A sprung suction cup slides up and down on four 8 mm stems, at 40 mm each way from the centre of this part, which guides them and hangs on a ball joint. The stems run in brass bushes with an 11.04 mm press body, 5 mm long. Under the centre sits the joint's 44 mm housing, with a 21.7 mm spigot and three M4 screws on a 31 mm circle coming up 7 mm past its top face. A fixed 16 mm boss dips into the middle when the joint tilts 10 degrees. The cup's hose, with a 22 mm connector, rises 56 mm from the centre. On a side next to it, the 10 mm head of the arm's stop screw hangs 8 mm above this part, 35 mm or more from the centre. Springs push down with up to 135 N at each stem, and one 55 mm spring around the housing pushes up from below with up to 533 N. Forty a year, indoors.

Everything here lies in one plane, so it is a 100 mm square of 5 mm S235, laser-cut and powder-coated. The plate rests on the housing, so the M4 screws don't carry the cup. They hold the plate only when the lower spring pushes it up, with less than 180 N each.

Two stems press 270 N at 40 mm from the middle, where the centre hole, two notches and an M4 hole leave 54 mm of width. Over 225 mm³ that is 48 MPa even without the housing's support, a fifth of the steel's yield strength, so the plate stays flat enough for the stems to run freely. What needs accuracy is the bush seats: they are drilled and reamed to 11 mm in one jig, together with the M4 threads. The press fit is 0.04 mm.

The 22 mm centre hole takes the spigot and, above it, the tilted boss, with about half a millimetre to spare. A notch of 16 mm radius clears hose and connector. I cut it in all four sides, so the plate fits any way round and clears the stop screw too: at 10 degrees an uncut edge would rise 8.5 mm and touch it.

CAD program (build123d, mm):

```python
"""Guide plate."""

from math import cos, radians, sin
from build123d import *

CUP_PORT_X = -56
STEM_SQUARE = 80
STEM_HOLES = [(x * STEM_SQUARE / 2, y * STEM_SQUARE / 2) for x, y in ((1, 1), (-1, 1), (-1, -1), (1, -1))]
GUIDE = 100
GUIDE_T = 5
GUIDE_R = 10
GUIDE_NOTCH_R, GUIDE_PILOT = 16, 22
BUSH_SEAT = 11
BUSH_EDGE = 0.4
SEAT_PCD = 31
SEAT_SCREW = 4
SEAT_HOLES = [(SEAT_PCD / 2 * cos(radians(a)), SEAT_PCD / 2 * sin(radians(a))) for a in (0, 120, 240)]
CUT = Mode.SUBTRACT

with BuildPart() as plate:
    with BuildSketch():
        RectangleRounded(GUIDE, GUIDE, GUIDE_R)
        with PolarLocations(-CUP_PORT_X, 4):  # notches for the hose connector and the arm's stop screws
            Circle(GUIDE_NOTCH_R, mode=CUT)
    extrude(amount=GUIDE_T)
    Hole(GUIDE_PILOT / 2)
    with Locations(*[(x, y, GUIDE_T) for x, y in STEM_HOLES]):
        CounterSinkHole(BUSH_SEAT / 2, BUSH_SEAT / 2 + BUSH_EDGE, counter_sink_angle=90)
    with Locations(*SEAT_HOLES):
        Hole(SEAT_SCREW / 2)

result = plate.part
```
